- The fixed shell of a direct drive that pans a camera head hung below it. Heights are from the drive's output face, inward.
- Front bearing: 50 × 65 × 7 mm, sealed on both sides, from 8 to 15 mm.
- Motor stator: 70 mm across, stack from 23 to 41 mm. The windings are 65.6 mm across and stand out 5 mm at each end.
- The turning flange is 72 mm across and reaches from 0 to 7 mm. Water must not get in past it.
- A cap 88 mm across closes the back at 51 mm, with a 70 mm spigot 2 mm long. Four M4 screws come through it at 39 mm radius, and two M3 screws hold it at the same radius. The cap carries the rear bearing, on which the shaft hangs by a nut.
- The drive passes through an 80 mm hole in an enclosure's floor, 16 to 19 mm from the output face.
- Load: 17 kg hung, and 3.5 N m of peak torque.
- 12 a year, for rain.

Everything here is round about one axis, so it is turned and bored from 6061 bar. The stator goes in from the back, into a 70.05 mm bore with a shoulder at 23 mm. It is bonded: 3.5 N m over a 70 × 18 mm surface is only 0.025 MPa in the glue. Past the shoulder the bore is 67.6 mm, which clears the windings by 1 mm. The bearing goes in from the front, against a lip 2 mm thick. The lip takes the bearings' preload. The hung weight pulls away from it, and goes through the shaft's nut and the rear bearing into the cap, which rests on the housing's back.

In front of the bearing, the mouth is 73 mm across. The flange turns in it with a gap of 0.5 mm, a labyrinth that adds no friction. It only keeps spray off: water can creep up so narrow a gap, and the bearing's own seals stop it there.

The outside has two diameters. The neck is 79 mm, to pass the floor's hole. The back is 88 mm, to give the M4 threads metal on both sides. Their drill points reach to about 38 mm, and the full diameter runs to 34 mm before it cones down.

CAD program (CadQuery, mm):

```python
"""Drive housing."""

import math
import cadquery as cq

THREADS = {2.5: (0.45, 2.05, 2.9, 5), 3: (0.5, 2.5, 3.4, 6), 4: (0.7, 3.3, 4.5, 7.5), 5: (0.8, 4.2, 5.5, 9.5), 6: (1, 5, 6.6, 11), 8: (1.25, 6.8, 9, 14)}
LEAD_IN = 0.5
DRIVE_D = 88
DRIVE_FRONT = 3
DRIVE_BACK = 51
DRIVE_SCREW_R = 39
NECK_D, NECK_END = 79, 34
FLANGE_D = 72
FRONT_BEARING = (50, 65)
FRONT_BEARING_Z = 8
THIN_W = 7
STATOR_D = 70
STACK_Z = 23


def polar(radius, angle):
    return radius * math.cos(math.radians(angle)), radius * math.sin(math.radians(angle))


def ring_of(radius, count, start=0):
    return [polar(radius, start + 360 * k / count) for k in range(count)]


def tap(body, points, m, depth):
    """A blind thread; the tap drill goes three pitches deeper."""
    pitch, drill = THREADS[m][:2]
    return body.pushPoints(points).hole(m, depth).pushPoints(points).hole(drill, depth + 3 * pitch)


def chamfered(points):
    """The corners of an outline; a third number chamfers that corner."""
    corners = []
    for before, point, after in zip([points[-1], *points], points, [*points[1:], points[0]]):
        for other in (before, after) if len(point) > 2 else (None,):
            k = point[2] / math.dist(point[:2], other[:2]) if other else 0
            corners.append(tuple(p + k * (q - p) for p, q in zip(point[:2], other or point)))
    return corners


def half_section(points):
    """A turned piece's outline, as radius and height."""
    return cq.Workplane("XZ").polyline(chamfered(points)).close()


FRONT_SEAT = FRONT_BEARING_Z + THIN_W
BOND, RETAINER = 0.05, 0.02  # glue gap round the stator; at the thin bearings' rings, whose retaining compound lets go when warmed
HOUSING_PROFILE = [(FLANGE_D / 2 + 0.5, DRIVE_FRONT, LEAD_IN), (NECK_D / 2, DRIVE_FRONT, 1), (NECK_D / 2, NECK_END - 4), (DRIVE_D / 2, NECK_END), (DRIVE_D / 2, DRIVE_BACK, LEAD_IN),
                   ((STATOR_D + BOND) / 2, DRIVE_BACK, LEAD_IN), ((STATOR_D + BOND) / 2, STACK_Z), (STATOR_D / 2 - 1.2, STACK_Z),
                   (STATOR_D / 2 - 1.2, FRONT_SEAT + 2), (FRONT_BEARING[1] / 2 - 1.7, FRONT_SEAT + 2), (FRONT_BEARING[1] / 2 - 1.7, FRONT_SEAT),
                   ((FRONT_BEARING[1] + RETAINER) / 2, FRONT_SEAT), ((FRONT_BEARING[1] + RETAINER) / 2, FRONT_BEARING_Z, LEAD_IN), (FLANGE_D / 2 + 0.5, FRONT_BEARING_Z)]  # the flange runs in its mouth as a labyrinth
DRIVE_SCREWS, CAP_SCREWS = ring_of(DRIVE_SCREW_R, 4, 45), ring_of(DRIVE_SCREW_R, 2, 90)

housing = half_section(HOUSING_PROFILE).revolve(360, (0, 0, 0), (0, 1, 0))
housing = housing.copyWorkplane(cq.Workplane("XY", origin=(0, 0, DRIVE_BACK)))
housing = tap(housing, DRIVE_SCREWS, 4, 11)
housing = tap(housing, CAP_SCREWS, 3, 8)

result = housing
```
